- Rides on a module's carriage and trips inductive limit and home sensors.
- Datum: y from the module's middle, z from the bed, x from the carriage's middle.
- Carriage: side face at y 35, from z 78.8 to the table at z 99; nothing may stand above the table. Two M3 threads at x -45.5 and -34.5, z 94.5.
- Sensors: faces at y 47.5, 12 high about z 50, range 4 mm on steel.
- Sensor brackets and screw heads stand out to y 43 below z 68.
- A limit sensor trips 30 mm before the carriage meets its buffers, which then give up to 10 mm. It must stay covered throughout.
- 675 mm/s, no load but its own inertia.
- 300 a year, indoors.

Inductive sensors reach their full 4 mm only on steel, so the flag is 2 mm S355, laser-cut, bent and zinc-plated.

From the carriage's side it runs down to z 85.5, steps out to y 50 above the brackets, and then hangs in front of the sensors. That leaves 2.5 mm of air at each sensor face, inside the range with room for tolerances. Two bends with a 2 mm inside radius do it.

The stem is 20 wide, enough for two M3 screws 11 apart. Only the blade at the bottom is wider. It must cover the sensor for 30 mm of overrun and 10 mm of buffer, so 40 at least; it is 46 long. From z 44 to 57 it covers the whole 12 mm of the sensor's height. The top edge stops at z 98.5, half a millimetre under the table.

The model, in CadQuery:

```python
"""Sensor flag."""

import cadquery as cq

CLEAR = {3: 3.4, 4: 4.5, 5: 5.5, 6: 6.6}
TOP_W = 70
FLAG_X, FLAG_W, FLAG_T, FLAG_TOP, FLAG_STEP, FLAG_Y = -39, 20, 2, 98.5, 87.5, 50
FLAG_END = 44
FLAG_SCREWS = (-45.5, -34.5)
FLAG_SCREW_Z = 94.5
BLADE_L, BLADE_TOP = 46, 57  # covers a limit switch until the buffers are spent

strip = (
    cq.Workplane("YZ", origin=(FLAG_X, 0, 0))
    .moveTo(TOP_W / 2, FLAG_TOP)
    .lineTo(TOP_W / 2, FLAG_STEP + FLAG_T)
    .tangentArcPoint((2 * FLAG_T, -2 * FLAG_T))
    .lineTo(FLAG_Y - FLAG_T, FLAG_STEP - FLAG_T)
    .tangentArcPoint((FLAG_T, -FLAG_T))
    .lineTo(FLAG_Y, FLAG_END)
    .lineTo(FLAG_Y + FLAG_T, FLAG_END)
    .lineTo(FLAG_Y + FLAG_T, FLAG_STEP - 2 * FLAG_T)
    .tangentArcPoint((-2 * FLAG_T, 2 * FLAG_T))
    .lineTo(TOP_W / 2 + 2 * FLAG_T, FLAG_STEP)
    .tangentArcPoint((-FLAG_T, FLAG_T))
    .lineTo(TOP_W / 2 + FLAG_T, FLAG_TOP)
    .close()
    .extrude(FLAG_W / 2, both=True)
)

blade = cq.Workplane("XY", origin=(FLAG_X, FLAG_Y, FLAG_END)).box(
    BLADE_L, FLAG_T, BLADE_TOP - FLAG_END, centered=(True, False, False)
)

screw_holes = (
    cq.Workplane("XZ", origin=(0, TOP_W / 2 + FLAG_T, 0))
    .pushPoints([(x, FLAG_SCREW_Z) for x in FLAG_SCREWS])
    .circle(CLEAR[3] / 2)
    .extrude(FLAG_T)
)

result = strip.union(blade).cut(screw_holes)
```
